Two cable ducts run along the back of a greenhouse gantry's truss, each held at two points 1150 mm apart. Design the support for one point. It is welded to a horizontal 50 mm aluminium tube. The duct is a 75 mm high channel of 1.5 mm sheet; its back stands 5 mm behind the tube's rearmost line, and its fixing hole, for an M5 x 8 screw put in from behind, is 55 mm above the tube's axis. Duct and leads put about 10 N on each support. Nobody can reach a nut behind the duct once the truss is fitted out. The yearly need is 40.

With no access for a nut, the thread has to be in the support itself. A flat plate of 5 mm 6061 fills the gap between tube and duct exactly and gives an M5 thread its full 5 mm. The screw has 6.5 mm left after the duct's wall, so it engages the whole plate.

The plate is 30 mm wide and 85 mm high. It starts 15 mm below the tube's axis, so it crosses the line where it touches the tube and can be welded there. It ends 15 mm above the hole. At 10 N the size follows from handling and welding, not from stress. The outline is laser-cut with 3 mm corners, and the hole is drilled and tapped. There are no bends, so all four pieces lie in one plane against the welding jig.

The model, in CadQuery:

```python
"""Duct tab. Stands against the back of the tube.
The origin is the screw hole, on the duct's side; y points up and z toward the tube, whose axis lies at y = -55."""

import cadquery as cq

TRUSS_Z = 1310
CHORD_PITCH = 350
FACE_Y = CHORD_PITCH / 2
LOW_Z = TRUSS_Z - FACE_Y
BOX_RAIL_W = 30
BOX_RAIL_T = 5
DUCT_Z = 1190

result = (
    cq.Workplane("XY")
    .center(0, (LOW_Z - DUCT_Z) / 2)
    .rect(BOX_RAIL_W, DUCT_Z - LOW_Z + BOX_RAIL_W)
    .extrude(BOX_RAIL_T)
    .edges("|Z")
    .fillet(3)
    .faces(">Z")
    .workplane(origin=(0, 0, 0))
    .hole(5)
)
```
